A servo motor with a standard flange has to sit on a machine whose bolts lie outside that flange. Design the piece between them.

Datum: shaft axis and the motor's flange face.
- Motor: pilot 110 h7, 4 high, then a 104 rim up to 6 in front of the face. The flange is 12 thick with four 9 mm holes on a 145 circle at 45°. Once mounted, only the motor's side can be reached.
- The motor carries a pulley up to 64 across, which stays on while this piece is fitted or removed.
- Machine: four M6 bolts, two rows 159 apart, 70 apart within a row. The motor must slide at least 35 along the rows to tension a belt.
- Belt pull: 861 N at peak, along the rows, 42 in front of the flange face. Torque 23.3 N m.
- Room: 195 wide. Coolant mist.

5,000 a year, at low cost.

The piece is flat and heavily bolted, so I use plain S235 plate. It is plasma cut from 15 stock, then faced to 14, bored, slotted and tapped on the mill, and blackened.

The 110.1 bore goes right through. It centres on the pilot and lets the 64 pulley pass.

Since only the motor's side can be reached, the plate has M8 threads on the 145 circle, and bolts come through the flange. An M8 × 20 leaves 8 of thread in the plate, one diameter, which is sound in steel.

Four slots, 7 × 46, give an M6 bolt 40 of travel. If each bolt clamps with 9 kN, friction at 0.12 holds 4.3 kN against the 861 N pull.

At 175 wide, 4.5 of metal is left outside each slot. At 148 high, 16 is left beyond the slot ends. Edges are chamfered, since fitters handle it.

CAD program (build123d, mm):

```python
"""Adapter plate."""

import math
from build123d import *

LEAD, EDGE_BREAK = 0.5, 0.3  # chamfers: on the outline and the bore, and on the slots and the M8 holes
PLATE_W, PLATE_H, PLATE_T, PLATE_CORNER, PLATE_BORE = 175, 148, 14, 4, 110.1
SLOT_W, SLOT_L, SLOT_ROWS, SLOT_PITCH = 7, 46, 159, 70  # for M6 bolts of the machine
MOUNT_PCD = 145


def polar(radius, angle):
    return radius * math.cos(math.radians(angle)), radius * math.sin(math.radians(angle))


def circle_of(pcd, count, first=0):
    return [polar(pcd / 2, first + k * 360 / count) for k in range(count)]


MOUNT_HOLES = circle_of(MOUNT_PCD, 4, 45)


def plate_outline():
    with BuildSketch() as outline:
        RectangleRounded(PLATE_W, PLATE_H, PLATE_CORNER)
    return outline.sketch


with BuildPart() as plate:
    extrude(plate_outline(), -PLATE_T)
    Hole(PLATE_BORE / 2)
    chamfer(plate.edges().filter_by(Plane.XY), LEAD)
    with BuildSketch():
        with Locations(*MOUNT_HOLES):
            Circle(8 / 2)
        with GridLocations(SLOT_ROWS, SLOT_PITCH, 2, 2):
            SlotOverall(SLOT_L, SLOT_W, rotation=90)
    extrude(amount=-PLATE_T, mode=Mode.SUBTRACT)
    chamfer(plate.edges(Select.LAST).filter_by(Plane.XY), EDGE_BREAK)

result = plate.part
```
